- Skeleton inside a small robot's head, pushed in from the rear. It presses the display forward through foam and carries cell and circuit board. 300 a year.
- Datum: middle of the room, at this part's front face; x across, y rearward, z up, mm.
- Room: 37 wide, 39 high, its corners rounded to a radius of 1.
- Circuit board: front face at y 25.3. Four 2 mm screws come through it at x ±15.5, z ±16.5 and reach 5.8 further forward.
- Floor at z -19.5, with 2 mm screws from below at x ±15.5, y 14.3.
- Cell: 8 thick, 25 high, 32 wide, on 1 mm foam tape.
- A camera wedge's foot, 17 wide, must be kept up: underside at z 17.9, from y 2.6 to 8.2. A flat cable 12.5 wide passes down its middle.
- On the way in it passes a connector on the floor, 23.4 wide and 3.5 high, and two 0.3 mm electrodes under the roof, 29 across. The display's flat cable, 6.5 wide, comes back at z -14.7 as far as y 4.3, and rises to z -12.7 over the connector.

One plate with posts does all four jobs. I print it in ABS with the plate down and the posts up. The plate is 1.9 mm thick and has 0.2 mm of play to the room all round, so it slides in and still locates itself.

Four posts, 4.8 mm thick, reach back to the board, with pilot holes 7 mm deep for the screws. They stand far enough apart for the cell to lie across the plate between the upper and lower pairs. The rails stand 1.6 mm higher than the lower posts, which leaves 26.6 mm for its 25.

Two rails, 7 mm high, rest on the floor and take the screws from below, so the display's foam can't push the frame back. The lower outer edge of each rail has a 0.8 mm chamfer along its whole length. Square edges, at x ±18.1, would meet the room's rounded corners 0.2 mm above the floor, which would use up the play at the roof and under the wedge's foot. With the chamfer the rails' flat undersides end at x ±17.3. The rounding begins at x ±17.5, so they stay on the floor even when the frame lies 0.2 mm to one side.

Two fingers reach under the wedge's foot with 0.2 mm of play. They stand 13 mm apart, which lets the flat cable through.

The plate's edge is notched for what it must pass: 25 mm wide and 6 mm high over the connector, and 30 mm wide under the electrodes.

The model, in FreeCAD:

```python
"""Inner frame. Presses the display into its pocket, keeps the camera's wedge up, and carries the cell and the board.

Drawn at its place in the robot: the brief's datum lies at (0, -15.3, 59.5), with the axes the same way.
"""

import FreeCAD as App
import Part
from FreeCAD import Vector

WALL = 2
FIT = 0.2  # play a side between printed pieces
PILOT_D = 1.6
PCB_T = 1.2
DECK_Z = 38
FOAM_T = 1
DOCK_L = 21
HEAD_W = 41
HEAD_H = 43
FACE_Y = -20
BEZEL_T = 1
HEAD_TOP = DECK_Z + HEAD_H
HEAD_Z = DECK_Z + HEAD_H / 2
ROOM_W, ROOM_H = HEAD_W - 2 * WALL, HEAD_H - 2 * WALL
GLASS_T = 1
LCD_T = 2
CAMERA_L = 5.2
CAMERA_WALL = 1.4
CAMERA_PAD_T = 1
WEDGE_FOOT_W = 17
WEDGE_FOOT_L = 5.6
WEDGE_FOOT_T = 1.6
FOAM_SQUEEZE = 0.3  # of its thickness
FRAME_T, POST_D, POST_X, POST_Z, RAIL_H, FRAME_SCREW_Y = 1.9, 4.8, 15.5, 16.5, 7, -1
RAIL_EDGE = 0.8  # chamfer that clears the room's rounded corners
HEAD_PCB_Y = 11.2
FLEX_WAY = 13
TOUCH_D = 10
TOUCH_X = 9.5
LCD_Y = FACE_Y + BEZEL_T + GLASS_T
FRAME_Y = LCD_Y + LCD_T + FOAM_T * (1 - FOAM_SQUEEZE)
CAMERA_Y = FACE_Y + CAMERA_WALL
WEDGE_Y = CAMERA_Y + CAMERA_L + CAMERA_PAD_T * (1 - FOAM_SQUEEZE)
SIDES = (1, -1)
POSTS = [(sx * POST_X, HEAD_Z + sz * POST_Z) for sx in SIDES for sz in SIDES]


def block(xs, ys, zs):
    """A box between two values on each axis."""
    spans = (xs, ys, zs)
    return Part.makeBox(*(abs(b - a) for a, b in spans), Vector(*(min(span) for span in spans)))


def rod(d, start, way, length):
    """A boss or a hole that runs from a point along a direction."""
    return Part.makeCylinder(d / 2, length, Vector(*start), Vector(*way))


def funnel(d_wide, d_narrow, start, way):
    """A countersink or lead-in of 90 degrees."""
    return Part.makeCone(d_wide / 2, d_narrow / 2, (d_wide - d_narrow) / 2, Vector(*start), Vector(*way))


def pilot(start, way, depth):
    """The hole that a thread-forming screw cuts into, with its lead-in."""
    return [rod(PILOT_D, start, way, depth), funnel(PILOT_D + 0.6, PILOT_D, start, way)]


def panel(w, h, z, r=0):
    """A piece as thick as the frame's plate, centred at a height, with its corners rounded."""
    shape = block((-w / 2, w / 2), (FRAME_Y, FRAME_Y + FRAME_T), (z - h / 2, z + h / 2))
    if r:
        corners = [e for e in shape.Edges if abs(e.tangentAt(e.FirstParameter).y) > 0.9]
        shape = shape.makeFillet(r, corners)
    return shape


floor, front, shelf = DECK_Z + WALL, HEAD_PCB_Y - PCB_T, HEAD_TOP - WALL - WEDGE_FOOT_T - FIT
room_top = HEAD_Z + ROOM_H / 2

frame = panel(ROOM_W - 2 * FIT, ROOM_H - 2 * FIT, HEAD_Z, 1.5)
# passes the dock and the display's flex
frame = frame.cut(panel(DOCK_L + 4, 12, HEAD_Z - ROOM_H / 2, 1))
# passes the camera's flex and the wedge's foot
frame = frame.cut(panel(FLEX_WAY, 7, room_top))
frame = frame.cut(panel(DOCK_L + 4, 2 * (WEDGE_FOOT_T + FIT), room_top))
# passes the touch pads
frame = frame.cut(panel(2 * TOUCH_X + TOUCH_D + 1, 1.6, room_top))

bosses = []
holes = []
for x, z in POSTS:
    bosses.append(rod(POST_D, (x, FRAME_Y, z), (0, 1, 0), front - FRAME_Y))
for s in SIDES:  # rails on the head's floor
    inner, outer = POST_X - 2.6, POST_X + 2.6
    outline = [
        (inner, floor),
        (outer - RAIL_EDGE, floor),
        (outer, floor + RAIL_EDGE),
        (outer, floor + RAIL_H),
        (inner, floor + RAIL_H),
        (inner, floor),
    ]
    profile = Part.Face(Part.makePolygon([Vector(s * x, FRAME_Y, z) for x, z in outline]))
    bosses.append(profile.extrude(Vector(0, FRAME_SCREW_Y + 3.6 - FRAME_Y, 0)))
    holes += pilot((s * POST_X, FRAME_SCREW_Y, floor), (0, 0, 1), RAIL_H)
for s in SIDES:  # fingers under the wedge's foot
    bosses.append(block(
        (s * FLEX_WAY / 2, s * (WEDGE_FOOT_W / 2 + 0.5)),
        (FRAME_Y, WEDGE_Y + WEDGE_FOOT_L - 1),
        (shelf - WALL, shelf),
    ))
for x, z in POSTS:
    holes += pilot((x, front, z), (0, -1, 0), 7)

frame = frame.multiFuse(bosses).removeSplitter()
for hole in holes:
    frame = frame.cut(hole)

result = frame.removeSplitter()
Part.show(result)
```
